The drone lands on two arched legs, one ahead of the other, and I want the arch itself to be the spring. Datum: the aircraft's middle plane and the floor.

Two rubber-lined saddles hold it 55 mm each side of the middle, with its axis 165 mm up; they take a 20 mm round section and let it rock. The hub's belly is 175.6 mm up, right over the tube, and reaches 101 mm from the middle on each side; the saddles pass up through it. Each end must come down plumb at 330 mm from the middle and stop 20 mm above the floor, with at least 28 mm of straight for the foot joint.

The aircraft weighs 23.5 kg loaded and may touch down level at 1.5 m/s on all four feet, with no lift. Nothing may stay bent, and the stroke must stay under 30 mm to spare the payload. Outdoors, 400 a year.

A spring has to store energy without yielding, so I want a strong alloy and enough of it: 7075 tube, 20 x 4 mm, with a section of 684 mm³.

A foot stands 275 mm outside its saddle. With the crown bending too, it gives about 43 N/mm. For 5.9 kg a foot, F = 58 + √(58² + 43,000 x 5.9 x 1.5²) = 815 N. That is 330 MPa at the saddle, against a yield of about 480, and a stroke of 19 mm. A 2 mm wall would see about 405 MPa, too close to yield for a landing that isn't quite level.

The crown is straight for 148 mm each side, so it runs level through the saddles. Two bends follow, 22° at 240 mm radius and 68° at 88 mm, which together turn the tube plumb. The 40 mm of straight between them is for the bender's clamp. Hard 7075 would crack at these bends, so the tube is bent soft just after quenching, and aged to T6 afterwards. It leaves 29 mm straight at each end.

The hoop's axis lies at 163 mm, 2 mm lower than your saddles hold it. At 815 N the hoop tilts 1.4° in its saddles and rises 1.6 mm where the belly ends, 46 mm outside them. With the axis at 165 mm its top would lie only 0.6 mm below the belly, and strike it. At 163 mm it has 2.6 mm, which leaves 1 mm for the give of the rubber liners. I am asking the saddles' designer to make them 2 mm taller, so that their beds come down to 163 mm; the hoop needs those saddles. The lower axis is also why the second bend has 88 mm radius: at 90 mm only 27.1 mm would be left straight at each end, too little for the foot joint.

CAD program (build123d, mm):

```python
"""Leg hoop. x runs across the aircraft from its middle; z = 0 is the crown's axis, 163 mm above the floor."""

import math
from build123d import *

LEG_D = 20
LEG_WALL = 4
HOOP_Z = 163  # 2.6 mm of room under the belly, where the hoop rises 1.6 in a hard landing
LEG_BENDS = [(240, 22), (88, 68)]
LEG_RUN = 2 * LEG_D  # a straight between the bends, for the bender's clamp
SKID_X = 330
SKID_CAP = (22, 36, 5)
SKID_Z = SKID_CAP[0] / 2
LEG_END = 9
LEG_SLOPE = math.radians(LEG_BENDS[0][1])
HOOP_FLAT = SKID_X - LEG_BENDS[0][0] * math.sin(LEG_SLOPE) - LEG_RUN * math.cos(LEG_SLOPE) - LEG_BENDS[1][0] * (1 - math.sin(LEG_SLOPE))


def hoop_path():
    """The middle line of half a hoop, from its crown to its end in the foot joint."""
    with BuildLine(Plane.XZ, mode=Mode.PRIVATE) as path:
        run = Line((0, 0), (HOOP_FLAT, 0))
        run = JernArc(run @ 1, run % 1, LEG_BENDS[0][0], -LEG_BENDS[0][1])
        run = Line(run @ 1, run @ 1 + (run % 1) * LEG_RUN)
        run = JernArc(run @ 1, run % 1, LEG_BENDS[1][0], -LEG_BENDS[1][1])
        Line(run @ 1, (SKID_X, SKID_Z + LEG_END - HOOP_Z))
    return path.line


with BuildPart() as hoop:
    with BuildSketch(Plane.YZ):
        Circle(LEG_D / 2)
        Circle(LEG_D / 2 - LEG_WALL, mode=Mode.SUBTRACT)
    sweep(path=hoop_path())
    mirror(about=Plane.YZ)

result = hoop.part
```
